Each foot of a shuffling toy robot is an open shell that needs closing from below and two rollers held in place. Datum: centre of the foot's lower rim, y toward the heel, z up, in mm.

- Foot outline: a hexagon 55 long, 14 wide at the toe, 29.4 at the middle and 17.5 at the heel, with corner radii of 3.2, and 10 at the middle.
- The foot has four tabs, 3 wide and 0.25 thick, on its side edges at y = ±17.5.
- Rollers: 11 long with 7 mm tyres, on 1 mm axles along x at z = 1.75, y = −19.9 and 18.1. They need a little end play.
- Spring tongues reach each roller from above.
- The table is at z = −1.75. The foot may tilt 6.2 degrees on either roller, and only tyres may touch.
- The robot's whole weight, 1.1 N, can come on one roller.
- Indoors. 40,000 a year.

One sheet can be both the closing plate and the roller carrier. It is 0.25 mm DC01 steel, tinned, pierced, trimmed and folded in a progressive die.

Two wells, 12.3 × 8 mm, let the tyres through. The metal for the four axle lugs comes out of these wells and is bent up beside the rollers. The lugs stand 11.2 mm apart, so an 11 mm roller has 0.2 mm of end play. They are 4.4 mm wide, narrower than the well, so their bends end free. The axle holes are 1.1 mm, with about 1.15 mm of steel above them. The top stays open for the spring tongues.

The underside is 1.5 mm above the table. At 6.2 degrees the heel, 9.4 mm beyond its roller, drops 1.0 mm and keeps 0.5 mm. Four notches in the edge take the foot's tabs, which fold under the plate.

The part in build123d (millimetres):

```python
"""Sole. Closes the foot; two pairs of lugs, bent up out of the wells, carry the rollers."""

import math
from build123d import *

tin = 0.25
bend_r = 0.3  # inside radius of bends made in a die
tab_w = 3
slot_play = 0.12  # each side of a tab
run_play = 0.1
foot_y = 0.9
sole_z = 1.5
foot_l, foot_w, toe_w, heel_w = 55, 29.4, 14, 17.5
foot_corner_r, foot_side_r = 3.2, 10
sole_tab_y = 17.5
wheelbase = 38
tyre_d = 7
roller_l = 11
roller_float = 0.2
axle_d = 1
well_l, lug_w, lug_over = 8, 4.4, 1.7  # opening and axle lugs of the sole
roller_ys = (-wheelbase / 2, wheelbase / 2)
UP, DOWN = Vector(0, 0, 1), Vector(0, 0, -1)
SIDES = (1, -1)


def edge_of(a, b):
    """The direction from a to b, and the normal on its left."""
    along = (Vector(b) - Vector(a)).normalized()
    return along, UP.cross(along)


def inset(points, by):
    """An anticlockwise polygon with every side moved in."""
    moved = []
    for before, here, after in zip(points[-1:] + points, points, points[1:] + points[:1]):
        n1, n2 = edge_of(before, here)[1], edge_of(here, after)[1]
        moved.append(Vector(here) + (n1 + n2) * (by / (1 + n1.dot(n2))))
    return moved


def rounded(points, radii):
    """A polygon with a radius at each corner; 0 leaves it sharp."""
    radii = radii if isinstance(radii, (list, tuple)) else [radii] * len(points)
    with BuildSketch() as outline:
        Polygon(*points, align=None)
        for point, r in zip(points, radii):
            if r:
                fillet(outline.vertices().sort_by_distance(Vector(point))[0], r)
    face = outline.sketch.face()
    return face if face.normal_at().Z > 0 else -face


def root(at, onward, side):
    """Where a flange or tab leaves a sheet: the middle of the edge, on the face toward which it folds."""
    return Plane(at, x_dir=Vector(onward).cross(Vector(side)), z_dir=side)


def leaf(width, length, t, corner):
    """The flat end of a flange, along y, with its far corners rounded."""
    with BuildPart() as flat:
        with BuildSketch():
            add(rounded([(-width / 2, 0), (width / 2, 0), (width / 2, length), (-width / 2, length)], [0, 0, corner, corner]))
        extrude(amount=-t)
    return flat.part


def flange(place, width, length, t, angle=90, r=bend_r, corner=0.5, straight=0):
    """Sheet that runs straight on from a root, bends, and ends in a flat of that length."""
    hinge = Axis((0, straight, r), (1, 0, 0))
    with BuildPart() as bent:
        with BuildSketch(Plane.XZ.offset(-straight)) as section:
            Rectangle(width, t, align=(Align.CENTER, Align.MAX))
        revolve(axis=hinge, revolution_arc=angle)
        if straight:
            extrude(section.sketch, amount=straight, dir=(0, -1, 0))
        if length:
            add((Pos(0, straight, 0) * leaf(width, length, t, corner)).rotate(hinge, angle))
    return place.location * bent.part


def slot(place, t, width=tab_w, behind=slot_play, before=0, deep=2, play=slot_play):
    """The opening for the tab at that root; it may run further behind the tab, and start before the root."""
    with BuildPart() as opening:
        with Locations((0, -before, play)):
            Box(width + 2 * play, before + deep, play + t + behind, align=(Align.CENTER, Align.MIN, Align.MAX))
    return place.location * opening.part


rim_z = sole_z + tin
lug_x = (roller_l + roller_float) / 2
foot_plan = [(toe_w / 2, -foot_l / 2), (foot_w / 2, 0), (heel_w / 2, foot_l / 2), (-heel_w / 2, foot_l / 2), (-foot_w / 2, 0), (-toe_w / 2, -foot_l / 2)]


def foot_outline(by):
    return rounded(inset(foot_plan, by), [r - by for r in (foot_corner_r, foot_side_r, foot_corner_r) * 2])


def sole_tabs(z):
    places = []
    for a, b in ((0, 1), (1, 2), (3, 4), (4, 5)):
        start, (along, inward) = Vector(foot_plan[a]), edge_of(foot_plan[a], foot_plan[b])
        y = math.copysign(sole_tab_y, foot_plan[a][1] + foot_plan[b][1])
        places.append(root(start + along * ((y - start.Y) / along.Y) + inward * tin + UP * z, DOWN, inward))
    return places


axle_z = tyre_d / 2 - rim_z
with BuildPart() as sole:
    with BuildSketch():
        add(foot_outline(0))
        with Locations(*[(0, y - foot_y) for y in roller_ys]):
            RectangleRounded(2 * (lug_x + tin + 0.3), well_l, 0.5, mode=Mode.SUBTRACT)
    extrude(amount=-tin)
    for y in roller_ys:
        for s in SIDES:
            add(flange(root((s * (lug_x + tin + bend_r), y - foot_y, 0), (-s, 0, 0), UP), lug_w, axle_z + lug_over - bend_r, tin, corner=1.5))
    with BuildSketch(Plane.YZ), Locations(*[(y - foot_y, axle_z) for y in roller_ys]):
        Circle((axle_d + run_play) / 2)
    extrude(amount=foot_w / 2, both=True, mode=Mode.SUBTRACT)
    add([slot(p, tin, behind=1, before=0.1) for p in sole_tabs(0)], mode=Mode.SUBTRACT)

result = sole.part
```
